In the gear case that rolls a robot's forearm, the motor's pinion drives this wheel, and the wheel turns a short shaft. Heights are from the case's floor.

The pinion has 17 teeth, module 1.5, pressure angle 20°, from 2 to 24 mm; its axis is 95.25 mm from the wheel's. The shaft's seat is 34.06 mm across, from 3 to 23 mm, and ends at a shoulder. A key 8 mm wide and 18 long sits in the middle of it, its top 20 mm from the axis. A hub 104 mm across turns beside the wheel, on an axis 140 mm away.

Torque is 166 N m rated and 330 at peak, either way, at up to 160 rpm in an oil bath. The mesh should have 0.09 mm of play, shared by both gears. The wheel must never slip on its shaft. 500 a year.

The centre distance gives the teeth: 2 × 95.25 / 1.5 − 17 = 110. The tip circle is then 168 mm, which passes the neighbouring hub with 140 − 52 − 84 = 4 mm to spare.

At peak the teeth carry 330 / 0.0825 = 4.0 kN, in both directions. I hob them in 16MnCr5 and case-harden it, for hard flanks on a tough core. The wheel is a plain disc 20 mm wide, the whole length of the seat; the pinion overlaps it by 1 mm each side, so full contact doesn't hang on end play.

The bore is 34 mm, ground, and shrunk on with 0.06 of interference. That grips with about 170 MPa: 0.12 × 170 × π × 34² × 19 / 2 is 700 N m, or some 650 after the keyway, twice the peak. The key clocks the wheel and backs the fit. Its slot is broached right through and clears the key's top by 0.3. Each tooth is thinned by 0.045, half the play.

The model, in CadQuery:

```python
"""Axis 4 first wheel. z runs along its axis, and the case's floor is at z = 400."""

import math
import cadquery as cq

MESH_PLAY = 0.09

# Involute spur teeth between two heights; one tooth stands on +x.
module, count, low, high = 1.5, 110, 403, 423
pressure = math.radians(20)

bore = 34
chamfer = 0.5
key_wide, key_high, key_sunk = 8, 7, 4
keyway_top = bore / 2 + key_high - key_sunk + 0.3

pitch = module * count / 2
base = pitch * math.cos(pressure)
root = module * (count - 2.5) / 2
top = module * (count + 2) / 2
thinning = MESH_PLAY / 2


def polar(r, angle):
    return r * math.cos(math.radians(angle)), r * math.sin(math.radians(angle))


def involute(a):
    return math.tan(a) - a


def half(r):
    """Half the angle that a tooth takes up at radius r."""
    return math.degrees((math.pi * module / 2 - thinning) / 2 / pitch + involute(pressure) - involute(math.acos(base / r)))


radii = [root + (top - root) * t for t in (0, 0.08, 0.25, 0.5, 0.75, 1)]

rim = cq.Workplane("XY", origin=(0, 0, low)).moveTo(*polar(root, -half(root)))
for k in range(count):
    a, b = 360 * k / count, 360 * (k + 1) / count
    rim = (
        rim.spline([polar(r, a - half(r)) for r in radii[1:]], includeCurrent=True)
        .lineTo(*polar(top, a + half(top)))
        .spline([polar(r, a + half(r)) for r in radii[-2::-1]], includeCurrent=True)
    )
    if k < count - 1:
        rim = rim.lineTo(*polar(root, b - half(root)))

wheel = rim.close().extrude(high - low)

# The bore, with its sharp edges chamfered
wheel = wheel.cut(cq.Workplane("XY", origin=(0, 0, low)).circle(bore / 2).extrude(high - low))
wheel = wheel.edges("%CIRCLE").chamfer(chamfer)

keyway = cq.Workplane("XY", origin=(0, 0, low)).box(keyway_top, key_wide, high - low, centered=(False, True, False))

result = wheel.cut(keyway)
```
